One end of a gear shaft in a robot's forearm drive is held by a removable piece that also closes the oil room. Depths count inward from the flat seat on the outside of the aluminium housing.

- Housing: bore 28 H7, 12 mm deep. The seat lies in a pocket of 44 mm diameter, 1 mm deep in the housing's outer face and deeper only where it cuts into the fillet of the neck beside it, with three M3 threads on a 35 mm circle.
- Bearing 608, 8 x 22 x 7 mm, at 4 to 11 mm. It must slide lengthwise in this part.
- Disc spring, 21.8 mm across and 0.5 mm high as fitted, behind the bearing at 3.5 to 4 mm.
- A turning pinion starts at 13 mm.
- Radial load: 1.4 kN at peak. The shaft must stay parallel to its mate, so the bearing has to sit true to the housing's bore.
- It can be taken out only from outside.
- 1,200 a year.

Everything depends on the bearing's seat being true to the spigot, so both are turned parts of one piece of 42CrMo4. Steel also grows with the bearing's ring when warm, which aluminium would not.

The spigot is 27.98 mm in the 28 mm bore. It ends 11.5 mm deep, clear of the pinion. The seat is 22 mm across and 8 mm deep, which leaves the disc spring its 0.5 mm behind the bearing. The load presses on it with only 1,400 / (22 × 7) = 9 MPa.

A groove 1.6 mm deep and 2.8 mm wide takes a 2 mm O-ring. It sits 3 mm from the flange, mostly behind the bearing's seat, because the wall round the seat is only 3 mm.

The flange is 43 x 4 mm, with three 3.4 mm holes. An M3 thread in the middle takes a pulling screw, since nothing can push the cap out from inside.

The part in FreeCAD (millimetres):

```python
"""Lay cap. Z points out of the housing, and the housing's flat seat is at Z = 172 (CAP_SEAT)."""

import math
import FreeCAD as App
import Part
from FreeCAD import Vector


def polar(radius, angle):
    return radius * math.cos(math.radians(angle)), radius * math.sin(math.radians(angle))


def ring(circle, count, first=0):
    return [polar(circle / 2, first + 360 * k / count) for k in range(count)]


PITCH = {3: 0.5, 4: 0.7, 5: 0.8, 6: 1, 8: 1.25, 10: 1.5, 12: 1.75}
CLOSE = 0.02
O_GROOVE, O_WIDTH = 1.6, 2.8  # for 2 mm cord: squeezed 20%, the groove filled to 70%
NOSE_FACE = 160
CAP_D, CAP_FLANGE, CAP_CIRCLE, CAP_SEAT, CAP_THICK = 28, 43, 35, NOSE_FACE + 12, 4


def turned(profile):
    """A closed profile of (radius, z), revolved about Z."""
    points = [Vector(r, 0, z) for r, z in profile]
    face = Part.Face(Part.makePolygon(points + points[:1]))
    return face.revolve(Vector(0, 0, 0), Vector(0, 0, 1), 360)


def tube(bore, outside, z0, z1):
    return [(bore / 2, z0), (outside / 2, z0), (outside / 2, z1), (bore / 2, z1)]


CAP_FLOOR, CAP_SEAL = NOSE_FACE + 8.5, CAP_SEAT - 3
CAP_GROOVE = (CAP_D - 2 * O_GROOVE, CAP_D + 1, CAP_SEAL - O_WIDTH / 2, CAP_SEAL + O_WIDTH / 2)

start = NOSE_FACE + 0.5
top = CAP_SEAT + CAP_THICK
chamfer = 0.5
nose_r = (CAP_D - CLOSE) / 2
flange_r = CAP_FLANGE / 2

blank = turned([
    (0, start),
    (nose_r - chamfer, start),
    (nose_r, start + chamfer),
    (nose_r, CAP_SEAT),
    (flange_r - chamfer, CAP_SEAT),
    (flange_r, CAP_SEAT + chamfer),
    (flange_r, top - chamfer),
    (flange_r - chamfer, top),
    (0, top),
])
groove = turned(tube(*CAP_GROOVE))

# bearing seat
seat_r, lead = 22 / 2, 0.3
bearing_seat = turned([
    (0, start),
    (seat_r + lead, start),
    (seat_r, start + lead),
    (seat_r, CAP_FLOOR),
    (0, CAP_FLOOR),
])

# screws
screws = [Part.makeCylinder(3.4 / 2, CAP_THICK, Vector(x, y, CAP_SEAT)) for x, y in ring(CAP_CIRCLE, 3)]

# pulling thread
thread_d, thread_depth = 3, 4
drill_r = (thread_d - PITCH[thread_d]) / 2
drill_depth = thread_depth + 2 * PITCH[thread_d]
pulling_thread = turned([
    (0, top),
    (thread_d / 2, top),
    (thread_d / 2, top - thread_depth),
    (drill_r, top - thread_depth),
    (drill_r, top - drill_depth),
    (0, top - drill_depth - drill_r * math.tan(math.radians(20))),
])

part = blank
for tool in [groove, bearing_seat, *screws, pulling_thread]:
    part = part.cut(tool)

result = part
Part.show(result)
```
